This slide carries one finger of an air gripper 18 mm inward and back. 1,000 a year, greased, indoors. Sizes in mm, jaw open: x from the gripper's centre, z from its base.
- Housing slot: 18 wide, floor z 49, top z 83. Three grooves a side at z 58, 65, 72: 4 deep, 2.4 wide at the bottom, 15° flanks.
- Driving hook, rising inward at 45°. At z 70 its neck, 6 wide, spans x 19 to 26 and its wing, 13.5 wide, x 26 to 32, with the tip cut off at x 30. It pulls with up to 2,500 N, and goes down 18 to shut the slide. Inward of the neck its core is 13.5 wide, on a 13 mm rod at the gripper's centre; the rod's bush, 19 across, stands up to z 51.3.
- Fixed cover: to x 26, underside z 83.
- Finger: sole z 87, x 45 to 83; M6 at x 52 and 76, 10 mm sleeves, or an 8 mm tenon at x 64. Load 1,330 N at z 168.
- Switch cam on an M3 × 30 spindle, z 55.5: nut 5.5 wide, foot 9 wide. The spindle's outer end sits 1.5 deep in the end plate; under its tip lies a rubber pad, 2.5 across and 5 long, squeezed by 1.
- End plate at x 83: M2 at y ±5.
- When shut, the slide may not cross the gripper's centre.

A loaded hook and a tall finger both work on this slide, so it needs hard faces and a long guide. I mill it from 16MnCr5, case harden it below the finger seats and grind the rib flanks.

It is 64.5 long, nearly all the room there is, because length resists the finger's tilting. The flanks run with 0.03 mm and the sides with 0.15. Shallow pockets in the rib crests hold grease, and the top ribs' inner ends have 2 mm chamfers to enter the housing. The slanted cut that clears the hook takes the middle and lowest ribs back by about 6 and 13 mm, so they enter later and have no chamfer.

The slanted T-slot is milled to size before hardening, with 0.06 on each driving face. It is 13.9 wide, which leaves cheeks of 1.9 in a 17.7 body. They are the weakest place.

The deck lies 0.5 under the cover, and the finger pad starts at x 45, so it stops 1 mm short of the cover when shut. An 8 mm slot crosses the pad for tenons. A stepped channel, open at the outer end, takes the cam.

CAD program (FreeCAD, mm):

```python
"""Base jaw. Its origin is at the inner end of its underside."""

from math import cos, radians, sqrt, tan
import FreeCAD as App
import Part
from FreeCAD import Vector

EDGE = 0.3  # broken edges and hole mouths
DRILL_POINT = 118
PITCH = {2: 0.4, 3: 0.5, 5: 0.8, 6: 1}
SEAT_D, SEAT_DEPTH = 10, 3  # H7 seats for centring sleeves
BODY_L = 166
BODY_H = 83
SLOT_W = 18
SLOT_FLOOR = 49  # flat from end to end, so that the jaws shut the wedge in
RIBS, RIB_PITCH, RIB_Z = 3, 7, 58  # RIB_Z: middle of the lowest rib
RIB_OUT, RIB_CREST, RIB_FLANK = 4, 2.4, 15
FLANK_GAP, SIDE_GAP, FLOOR_GAP = 0.03, 0.15, 0.3  # taken off the jaw, with room for the hard coat on the housing
RIB_LEAD = 2  # chamfer on the top ribs' leading ends
WEDGE_W = 13.5
WEDGE_NECK = 6
CORE_X, WING_IN_X, WING_OUT_X = 19, 26, 32
WEDGE_Z = 70  # underside of the head with the jaws open
WING_GAP = 0.06  # on each driving face: the wings are ground, the T-slots stay as milled and hardened
HOOK_GAP, NECK_GAP, LIP_GAP = 0.2, 0.8, 0.4  # on the sides, the neck and the lips' backs
JAW_L = 64.5
JAW_DECK = 0.5  # below the top of the housing
JAW_NOSE = 2  # chamfer that gives the T-slot a square mouth
PAD_L, PAD_H = 38, 4
KEYWAY_W, KEYWAY_DEPTH = 8, 3.5  # for fingers that have a tenon
FINGER_SCREW_X = (7, 31)  # from the inner end of the pad
JAW_THREAD, JAW_DRILLED = 16, 19
GREASE_L, GREASE_DEPTH, GREASE_D, GREASE_FROM_END = 12, 0.8, 40, 26  # pockets in the crests of the ribs
SPINDLE_Z = 55.5
END_SCREW_Y = 5
END_THREAD = 4
END_DRILLED = 5
CAM_W = 5.5
CAM_BELOW = 2.5
CAM_ABOVE = 2.8
CAM_GAP = 0.1
CAM_WAY_L, FLAG_WAY_L, FLAG_WAY_W, WAY_R = 27, 29, 13, 2  # stepped channel that runs out of the jaw's end
SPINDLE_L = 30
SPINDLE_HOLE = 3.1
SPINDLE_SEAT = 1.5
FRICTION_L = 5
FRICTION_SQUEEZE = 1
JAW_W = SLOT_W - 2 * SIDE_GAP
JAW_X, JAW_Z = BODY_L / 2 - JAW_L, SLOT_FLOOR + FLOOR_GAP
JAW_H, DECK_H = BODY_H + PAD_H - JAW_Z, BODY_H - JAW_DECK - JAW_Z
PAD_X = JAW_L - PAD_L
FINGER_Z = BODY_H + PAD_H
HOOK_X = WEDGE_Z - JAW_Z - JAW_X  # carries a place on the wedge's underside over to the jaw's
LIP_OUT_X = HOOK_X + CORE_X + LIP_GAP * sqrt(2)
LIP_IN_X = HOOK_X + WING_IN_X - WING_GAP * sqrt(2)
SLOT_BACK_X = HOOK_X + WING_OUT_X + WING_GAP * sqrt(2)
FLAG_BELOW = SPINDLE_Z - JAW_Z
SPINDLE_DRILLED = SPINDLE_L - SPINDLE_SEAT + FRICTION_L - FRICTION_SQUEEZE
DOWN = Vector(0, 0, -1)
INWARD = Vector(-1, 0, 0)


def rib_half(y, gap=0):
    """Half the thickness of a guide rib at y from the middle plane."""
    return RIB_CREST / 2 + (SLOT_W / 2 + RIB_OUT - y) * tan(radians(RIB_FLANK)) - gap / cos(radians(RIB_FLANK))


def guide_outline(bottom, top, side_gap=0, flank_gap=0):
    """The guide's section as (y, z), three ribs a side, z from the base of the housing."""
    root, crest = SLOT_W / 2 - side_gap, SLOT_W / 2 + RIB_OUT - side_gap
    flank = [(root, rib_half(root, flank_gap)), (crest, rib_half(crest, flank_gap))]
    side = [(root, bottom)]
    for z in (RIB_Z + k * RIB_PITCH for k in range(RIBS)):
        side += [(y, z - half) for y, half in flank] + [(y, z + half) for y, half in reversed(flank)]
    side.append((root, top))
    return side + [(-y, z) for y, z in reversed(side)]


def polygon_face(points):
    """A flat face with these corners."""
    return Part.Face(Part.makePolygon(points + points[:1]))


def diamond(x, y, z, r, height):
    """An upright square bar with its corners at r from its axis, along x and y."""
    corners = [Vector(x + r, y, z), Vector(x, y + r, z), Vector(x - r, y, z), Vector(x, y - r, z)]
    return polygon_face(corners).extrude(Vector(0, 0, height))


def hole(*steps, mouth=0, point=False):
    """A hole that runs down from z = 0 in (diameter, depth) steps, with a chamfered mouth and a drill's point."""
    outline, top = [(0, 0), (steps[0][0] / 2 + mouth, 0)], mouth
    for d, depth in steps:
        outline += [(d / 2, -top), (d / 2, -depth)]
        top = depth
    outline.append((0, -top - point * steps[-1][0] / 2 / tan(radians(DRILL_POINT / 2))))
    section = polygon_face([Vector(x, 0, z) for x, z in dict.fromkeys(outline)])
    return section.revolve(Vector(0, 0, 0), Vector(0, 0, 1), 360)


def tapped(d, thread, drilled):
    """A blind tapped hole: the thread at its major diameter, and the core hole under it."""
    return hole((d, thread), (d - PITCH[d], drilled), mouth=d / 20, point=True)


def drill(shape, tool, way, places):
    """Cuts a hole of that form at each place, along way."""
    for place in places:
        bit = tool.copy()
        bit.Placement = App.Placement(Vector(*place), App.Rotation(DOWN, way))
        shape = shape.cut(bit)
    return shape


def slant(x0, x1, height, half_width):
    """A 45 degree band that rises inward from between x0 and x1, half_width to each side of the middle plane."""
    corners = [(x0, 0), (x1, 0), (x1 - height, height), (x0 - height, height)]
    return polygon_face([Vector(x, -half_width, z) for x, z in corners]).extrude(Vector(0, 2 * half_width, 0))


outline = guide_outline(JAW_Z, FINGER_Z, SIDE_GAP, FLANK_GAP)
jaw = polygon_face([Vector(0, y, z - JAW_Z) for y, z in outline]).extrude(Vector(JAW_L, 0, 0))
jaw = jaw.cut(Part.makeBox(PAD_X, SLOT_W, JAW_H - DECK_H, Vector(0, -SLOT_W / 2, DECK_H)))
nose = [e for e in jaw.Edges if abs(e.CenterOfMass.x) < 1e-4 and abs(e.CenterOfMass.z - DECK_H) < 1e-4]
jaw = jaw.makeChamfer(JAW_NOSE, nose)

keyway_x, keyway_z = PAD_X + PAD_L / 2, JAW_H - KEYWAY_DEPTH
jaw = jaw.cut(Part.makeBox(KEYWAY_W, SLOT_W, KEYWAY_DEPTH, Vector(keyway_x - KEYWAY_W / 2, -SLOT_W / 2, keyway_z)))
for x in (keyway_x - KEYWAY_W / 2, keyway_x + KEYWAY_W / 2):
    for y in (-JAW_W / 2, JAW_W / 2):
        jaw = jaw.cut(diamond(x, y, keyway_z, EDGE, KEYWAY_DEPTH))

# Slanted T-slot for the wing of the wedge
jaw = jaw.cut(slant(-1, LIP_OUT_X, JAW_H, SLOT_W))
jaw = jaw.cut(slant(0, SLOT_BACK_X, JAW_H, WEDGE_NECK / 2 + NECK_GAP))
jaw = jaw.cut(slant(LIP_IN_X, SLOT_BACK_X, JAW_H, WEDGE_W / 2 + HOOK_GAP))

# Lead-in of the top ribs, and the grease pockets of all the ribs
for y in (-JAW_W / 2 - RIB_OUT, JAW_W / 2 + RIB_OUT):
    jaw = jaw.cut(diamond(0, y, 0, RIB_LEAD, JAW_H))
reach = JAW_W / 2 + RIB_OUT - GREASE_DEPTH + GREASE_D / 2
r = GREASE_D / 2
x0 = JAW_L - GREASE_FROM_END - GREASE_L / 2
x1 = x0 + GREASE_L
for y in (reach, -reach):
    pocket = Part.Wire([
        Part.LineSegment(Vector(x0, y - r, 0), Vector(x1, y - r, 0)).toShape(),
        Part.Arc(Vector(x1, y - r, 0), Vector(x1 + r, y, 0), Vector(x1, y + r, 0)).toShape(),
        Part.LineSegment(Vector(x1, y + r, 0), Vector(x0, y + r, 0)).toShape(),
        Part.Arc(Vector(x0, y + r, 0), Vector(x0 - r, y, 0), Vector(x0, y - r, 0)).toShape(),
    ])
    jaw = jaw.cut(Part.Face(pocket).extrude(Vector(0, 0, JAW_H)))

# Finger threads under their centring seats
finger_hole = hole((SEAT_D, SEAT_DEPTH), (6, JAW_THREAD), (6 - PITCH[6], JAW_DRILLED), mouth=EDGE, point=True)
jaw = drill(jaw, finger_hole, DOWN, [(PAD_X + x, 0, JAW_H) for x in FINGER_SCREW_X])

# Channel for the cam, bearing of its spindle, threads for the end plate
for length, width, roof in ((FLAG_WAY_L, FLAG_WAY_W, -CAM_BELOW), (CAM_WAY_L, CAM_W + 2 * CAM_GAP, CAM_ABOVE + CAM_GAP)):
    way = Part.makeBox(2 * length, width, FLAG_BELOW + roof, Vector(JAW_L - length, -width / 2, 0))
    upright = [e for e in way.Edges if e.BoundBox.XLength < 0.01 and e.BoundBox.YLength < 0.01]
    jaw = jaw.cut(way.makeFillet(WAY_R, upright))
jaw = drill(jaw, hole((SPINDLE_HOLE, SPINDLE_DRILLED)), INWARD, [(JAW_L, 0, FLAG_BELOW)])
jaw = drill(jaw, tapped(2, END_THREAD, END_DRILLED), INWARD, [(JAW_L, y, FLAG_BELOW) for y in (END_SCREW_Y, -END_SCREW_Y)])

result = jaw.removeSplitter()
Part.show(result)
```
